When a small gearbox is closed, its moulded cover must find and support the free end of a fixed steel pin that nobody can see. The pin is 0.98 mm thick with a 0.15 mm chamfer and reaches 2.5 mm past the plane where a greased gear, 2.25 mm across its tooth roots, must be stopped; that plane is the datum. The cover offers a round seat of 1.88 mm from 0.3 to 2.8 mm beyond it, the pin presses sideways with about 50 N at stall, and 10,000 pieces are needed a year.

The piece has three jobs: guide the pin in, hold it sideways and stop the gear. Bare plastic would wear under the turning gear, so I turn a flanged sleeve from C360 brass, which cuts cleanly at this size.

The bore is 0.99 mm, 0.01 mm over the pin, so the cover slips on by hand. A funnel 0.3 mm deep opens it to 1.59 mm. The pin's chamfered tip is 0.68 mm, so it is caught up to 0.45 mm off line.

The body is 1.9 mm, 0.02 mm over its seat, and is pressed in until the 2.4 mm flange, 0.3 mm thick, meets the plastic. The flange's face stops the gear. The whole bush is 2.7 mm long and stays 0.1 mm off the end of the seat. About 2 mm of pin bears in it: 50 / (0.98 x 2) = 26 MPa, which is light for brass. A 0.1 mm chamfer starts the pressing.

CAD program (OpenSCAD, mm):

```openscad
// Small cover bush.

$fn = 96;

lead_in = 0.3;
gear_chamfer = 0.1;
small_bore = 1;
pin_play = 0.02;
pin_slip = 0.01;
cover_bush_d = 1.9;
cover_bush_l = 2.7;
cover_flange_d = 2.4;
cover_flange_t = 0.3;

module bush(bore, mouth, head_d, head_l, body_d, length) {
    rotate_extrude()
        polygon([
            [bore / 2 + mouth, 0],
            [head_d / 2, 0],
            [head_d / 2, head_l],
            [body_d / 2, head_l],
            [body_d / 2, length - gear_chamfer],
            [body_d / 2 - gear_chamfer, length],
            [bore / 2, length],
            [bore / 2, mouth]
        ]);
}

bush(small_bore - pin_play + pin_slip, lead_in,
     cover_flange_d, cover_flange_t, cover_bush_d, cover_bush_l);
```
